Design the piece that turns a piston's stroke into the motion of three gripper jaws. Heights run from the jaw face; the values are for open jaws, and closing moves the piece 5.2 mm to the rear.

- Jaws at 120°, moving 3 mm. Each has a T-groove 8.2 wide and 2.65 deep with a 4 mm mouth toward the axis and 1.1 mm root radii. It leans outward 30° toward the rear; its floor crosses radius 12.3 at height 1.7.
- Housing: 19 mm well from 1.4 to 12.6, cut by 8.5 mm jaw slots that widen to 14 mm from 4.6 to 10.6; then the stem's seal, an O-ring of 1.5 mm cord in a 16.5 mm groove from 13.2 to 15.1; then a 14 mm guide bore from 15.1 to 18.0. Assembly is from the jaw face.
- Centre cover ends at height 1.4.
- Piston: 13.97 mm pilot from 18.2, M13 × 0.5 thread from 22.1 to 24.5, end stop at 25.4. The joint must be airtight.
- A fixed 9.92 mm tube passes through, sealed against this piece.
- Force at 8 bar: 882 N closing, 943 N opening. Greased, millions of cycles.

Hooks that slide under load for millions of cycles need a hard skin on a tough core. I use 16MnCr5, turned, with its arms milled, then case hardened and ground. The thread stays soft so that it doesn't turn brittle.

Each arm ends in a T-hook 8 mm wide, which still passes the 8.5 mm slots, on a 3.4 mm web. Closing at 8 bar, a hook pulls with 882 / 3 / sin 30° = 588 N. The hook's outer edges are chamfered 1.1 mm to clear the groove's root radii. The round head, 30.2 mm across, blunts the hooks' tips and leads them into their grooves.

Three lands of an 18.9 mm hub run in the well and the 13.94 mm stem in its bore, so a single loaded jaw can't tip the piece beyond its small play. Slots beside the arms clear the corners of the housing's lands.

A groove inside the head holds the tube's O-ring. Another, ahead of the thread, holds the piston's O-ring and gives the threading tool its run-out.

The part in CadQuery (millimetres):

```python
"""Wedge. Its heights count toward the rear from its own front face, which lies 1.7 behind the jaw face when the jaws are open.
Only well_h, floor_z, boss_z, nose_z and wedge_open_z count from the jaw face.
"""

import math
import cadquery as cq

edge_break = 0.3
jaw_angles = (330, 90, 210)
hook_angle = 30  # from the axis
hook_cos = math.cos(math.radians(hook_angle))
well_d, well_h = 19, 12.6  # its three lands between the slots guide the wedge's hub
stem_bore, wall_t = 14, 3.7
floor_z = well_h + wall_t
boss_h = 1.9
boss_z = floor_z + boss_h  # the guide lies where a hook's force crosses the axis; one jaw stalled at 6 bar puts 20 to 25 MPa on it
wide_groove, narrow_groove = 1.9, 1.3  # for O-ring cords of 1.5 and 1
seal_lead = 30  # degrees, on the stem's end, which is pushed through the housing's seal
nose_z = 1.7
head_d, head_h = 30.2, 5.5  # the round blunts the hooks' tips, which leads them into their grooves
hub_d, stem_d, stem_hole = well_d - 0.1, stem_bore - 0.06, 10.2  # the housing's hard anodising takes 0.025 of both plays
relief_r, relief_w = 8.5, 4.6  # beside each arm, to clear the corners of the housing's lands
root_r, hook_r, crest_r = 6.2, 9.3, 12.3
hook_w, web_w = 8, 3.4  # the webs and the grooves' lips keep the T-slot cutter's square corners
groove_corner = 1.1  # radius at the root of a groove's walls, which every grip bends; the hook's crest is chamfered as much
hook_chamfer = 0.7  # on the lips' side: it keeps the hook on the ground part of the lips
wedge_open_z = nose_z
slide_groove_d, slide_seal_z = 12.5, 3.3  # the seal on the tube
pilot_h = 2.6
stem_lead = 0.5
joint_groove_d = 12.3
stem_thread, stem_chamfer = (13, 0.5), 0.35
nut_h = 2.4  # short, as on a ring nut: it shears at 40 MPa with its preload and 8 bar
nut_relief_w = 0.9
socket_h = pilot_h + narrow_groove + nut_h + nut_relief_w
stem_shoulder, stem_end = (boss_z - wedge_open_z + h for h in (pilot_h, socket_h))
joint_seal_z = stem_shoulder + narrow_groove / 2
MIN_Z = (True, True, False)


def polar(r, angle, z=0):
    return r * math.cos(math.radians(angle)), r * math.sin(math.radians(angle)), z


def leaning(angle, r, z, lean):
    """A radial plane that leans outward toward the rear."""
    normal = polar(math.cos(math.radians(lean)), angle, -math.sin(math.radians(lean)))
    return cq.Plane(origin=polar(r, angle, z), xDir=polar(1, angle + 90), normal=normal)


def lead(length):
    """How far a seal's lead-in of that length steps off the radius."""
    return length * math.tan(math.radians(seal_lead))


def groove(r, root_d, z, width):
    """The four corners of a seal groove, in rising order."""
    return [(r, z - width / 2), (root_d / 2, z - width / 2), (root_d / 2, z + width / 2), (r, z + width / 2)]


def section(points):
    """The half section of a turned piece."""
    return cq.Workplane("XZ").polyline(points).close()


def wedge_outline():
    """Three arms, and between them the three lands of the hub."""
    arms = [cq.Location((0, 0, 0), (0, 0, 1), a) for a in jaw_angles]
    relief_y = (hook_w + relief_w) / 2
    return (
        cq.Sketch()
        .circle(hub_d / 2)
        .push([arm * cq.Location((head_d / 2, 0, 0)) for arm in arms])
        .rect(head_d, hook_w)
        .reset()
        .clean()
        .push([arm * cq.Location((relief_r + head_d / 2, y, 0)) for arm in arms for y in (-relief_y, relief_y)])
        .slot(head_d, relief_w, mode="s")
        .reset()
        .clean()
    )


thread_r, c = stem_thread[0] / 2, edge_break
turned = section([
    (stem_hole / 2, c), (stem_hole / 2 + c, 0), (head_d / 2, 0), (head_d / 2, head_h), (stem_d / 2, head_h),
    (stem_d / 2, stem_shoulder - stem_lead), (stem_d / 2 - lead(stem_lead), stem_shoulder),
    *groove(thread_r, joint_groove_d, joint_seal_z, narrow_groove)[1:], (thread_r, stem_end - stem_chamfer), (thread_r - stem_chamfer, stem_end),
    (stem_hole / 2, stem_end), *groove(stem_hole / 2, slide_groove_d, slide_seal_z, wide_groove)[::-1],
]).revolve(360, (0, 0, 0), (0, 1, 0))

wedge = (
    cq.Workplane("XY")
    .placeSketch(wedge_outline())
    .extrude(head_h)
    .faces("|Z")
    .edges()
    .chamfer(c)
    .union(cq.Workplane("XY").circle(stem_bore / 2).extrude(stem_end))
    .intersect(turned)
)

# Each arm: a slanted crest, and a groove down each side that leaves the T-hook on its web
for a in jaw_angles:
    wedge = wedge.cut(
        cq.Workplane(leaning(a, crest_r, 0, hook_angle)).box(2 * hook_w, 3 * head_h, head_h, centered=MIN_Z)
    )
    wedge = wedge.cut(
        cq.Workplane(leaning(a, root_r, 0, hook_angle))
        .rarray(web_w + hook_w, 1, 2, 1)
        .box(hook_w, 3 * head_h, (hook_r - root_r) * hook_cos, centered=MIN_Z)
    )

# Chamfers down the four long edges of each hook
for r, size in ((crest_r, groove_corner), (hook_r, hook_chamfer)):
    for a in jaw_angles:
        wedge = wedge.cut(
            cq.Workplane(leaning(a, r, 0, hook_angle))
            .transformed(rotate=(90, 0, 0))
            .rarray(hook_w, 1, 2, 1)
            .polygon(4, 2 * size)
            .extrude(1.5 * head_h, both=True)
        )

result = wedge
```
